Pulled 2.3 mm into a coil, this plunger shuts a relay's contacts against springs that reach 12.9 N, and it must let go when the current stops. From its lower tip at rest, it enters a conical seat, 6.7 mm wide at the floor and 9.2 mm at 2.2 mm above it; it slides in a bore of at least 10.5 mm, is stopped by a lip with a 9.4 mm opening at 7.8 mm, and passes a fixed iron washer with a 9.9 mm hole between 8.8 and 10.8 mm. A 3 mm brass rod is pressed 6 mm into it from below, and a cover lies at 15.8 mm. Output is 200,000 a year.

Soft magnetic steel in a simple turned-looking shape is a heading job: C10C slugs, formed in one blow, drilled and zinc plated.

The nose is a cone from 6.6 to 9.1 mm, 2.2 mm high. Its slope makes the gap to the seat about half the remaining stroke, which raises the pull at rest, and 0.05 mm at the side lets it land on flat faces, not on the cone.

The 10.2 mm body ends in a shoulder at 7.8 mm that meets the lip. The 9.2 mm neck goes on to 14.5 mm. When the plunger is fully in, the washer's top is level with 13.1 mm on it, still below the 0.5 mm end chamfer, and at rest there is 1.3 mm to the cover.

Neck and washer stay 0.35 mm apart all round. That gap never closes, so it weakens the remanence that would hold the plunger in. The rod's bore is 2.95 mm and 7 mm deep, which leaves 1 mm for pressing to a gauge.

The model, in CadQuery:

```python
"""Armature. The cone's tip lies on z = 0. The shoulder stops on the bobbin's lip; the neck runs through lip and flux washer."""

import cadquery as cq

SHEET, COVER_TOP = 1.5, 53
RING_H = 1.2
COVER_UNDER = COVER_TOP - SHEET
LEDGE_Z = 32.2
GAP, OVERTRAVEL = 1.6, 0.7
STROKE = GAP + OVERTRAVEL
CAN_T = 1.2
POLE_H = 7
CONE_D, CONE_TIP_D, CONE_H, CONE_PLAY = 9.2, 6.7, 2.2, 0.1  # the cone in the pole raises the pull at rest
ARMATURE_D, ARMATURE_H, NECK_D = 10.2, 14.5, 9.2
RECESS_D = 2.95
RECESS_H = 7
FLUX_T = 2
CHEEK_T = 1
WAVE_H = 1.4
POLE_Z = LEDGE_Z + CAN_T
ARMATURE_Z = POLE_Z + POLE_H - CONE_H + STROKE
WAVE_Z = COVER_UNDER + RING_H - WAVE_H
FLUX_Z = WAVE_Z - FLUX_T
SHOULDER_H = FLUX_Z - CHEEK_T - ARMATURE_Z

armature = (
    cq.Workplane("XZ")
    .polyline([
        (0, 0),
        ((CONE_TIP_D - CONE_PLAY) / 2, 0),
        ((CONE_D - CONE_PLAY) / 2, CONE_H),
        (ARMATURE_D / 2, CONE_H),
        (ARMATURE_D / 2, SHOULDER_H),
        (NECK_D / 2, SHOULDER_H),
        (NECK_D / 2, ARMATURE_H),
        (0, ARMATURE_H),
    ])
    .close()
    .revolve(360, (0, 0, 0), (0, 1, 0))
    .faces(">Z").edges().chamfer(0.5)
)
recess = cq.Workplane("XY").circle(RECESS_D / 2).extrude(RECESS_H)

result = armature.cut(recess)
```
